We need the hard core of a small free-running roller, one of nine round the rim of a robot car's wheel. Put the origin at the roller's middle, with z along its axis.

It turns on a fixed steel pin, 2 mm in diameter, without oil. The wheel's side faces stand at z = ±12.8 and take its end thrust. A soft tread is moulded over the core afterwards. Finished, that tread is 11.5 mm across in the middle, 8.6 at its ends and 25 long, and it must never rub on the side faces.

The floor can load one roller with 5.2 N across and 3.8 N endways. It runs indoors, in dust and hair. Yearly need: 720,000 pieces.

At this number the core must come out of the mould finished, and it has to run dry on steel. Polypropylene does both, and a suitable soft elastomer bonds to it.

The body is a barrel, 8.3 mm across in the middle and about 6 at its ends, 22.4 long. It follows the tread's outline 1.6 mm further in, so the soft layer is even. Beyond the barrel a 4.4 mm collar at each end brings the length to 25.2. The collars stand 0.1 proud of the tread, so hard plastic takes the thrust and the tread stays off the side faces. Each end has 0.2 mm of play.

Two core pins meet in the middle to form the bore. It is 2.15 mm there and widens with the draft to about 2.4 at the ends, which still leaves about 1 mm of wall in the collars.

The model, in FreeCAD:

```python
"""Roller core."""

import FreeCAD as App
import Part
from FreeCAD import Vector
from math import radians, tan

WHEEL_R = 30
ROLLER_CIRCLE = 24.25
ROLLER_L = 25
ROLLER_END_D = 8.6
ROLLER_SKIN, ROLLER_BORE, ROLLER_COLLAR_D, ROLLER_COLLAR_L = 1.6, 2.15, 4.4, 1.3
DRAFT = 0.6


def core_pin(d, tip, root):
    """A moulded hole on the z axis: d across at its narrow end."""
    length = abs(root - tip)
    direction = Vector(0, 0, root - tip)
    return Part.makeCone(d / 2, d / 2 + length * tan(radians(DRAFT)), length, Vector(0, 0, tip), direction)


def roller_radius(s):
    """The roller's radius at s from its middle, which keeps the tread on the wheel's circle."""
    middle = WHEEL_R - ROLLER_CIRCLE
    return middle - (middle - ROLLER_END_D / 2) * (2 * s / ROLLER_L) ** 2


def barrel(inset, half_length):
    """The roller's outline, inset, as a solid of revolution."""
    end = roller_radius(half_length) - inset
    top = Vector(end, 0, half_length)
    bottom = Vector(end, 0, -half_length)
    arc = Part.Arc(top, Vector(roller_radius(0) - inset, 0, 0), bottom).toShape()
    sides = Part.makePolygon([bottom, Vector(0, 0, -half_length), Vector(0, 0, half_length), top])
    profile = Part.Face(Part.Wire([arc] + sides.Edges))
    return profile.revolve(Vector(0, 0, 0), Vector(0, 0, 1), 360)


def roller_core_blank():
    body = barrel(ROLLER_SKIN, ROLLER_L / 2 - ROLLER_COLLAR_L)
    length = ROLLER_L + 0.2
    collars = Part.makeCylinder(ROLLER_COLLAR_D / 2, length, Vector(0, 0, -length / 2))  # thrust collars stand proud of the skin
    return body.fuse(collars).removeSplitter()


part = roller_core_blank()
for end in (1, -1):
    part = part.cut(core_pin(ROLLER_BORE, 0, end * ROLLER_L))

result = part.removeSplitter()
Part.show(result)
```
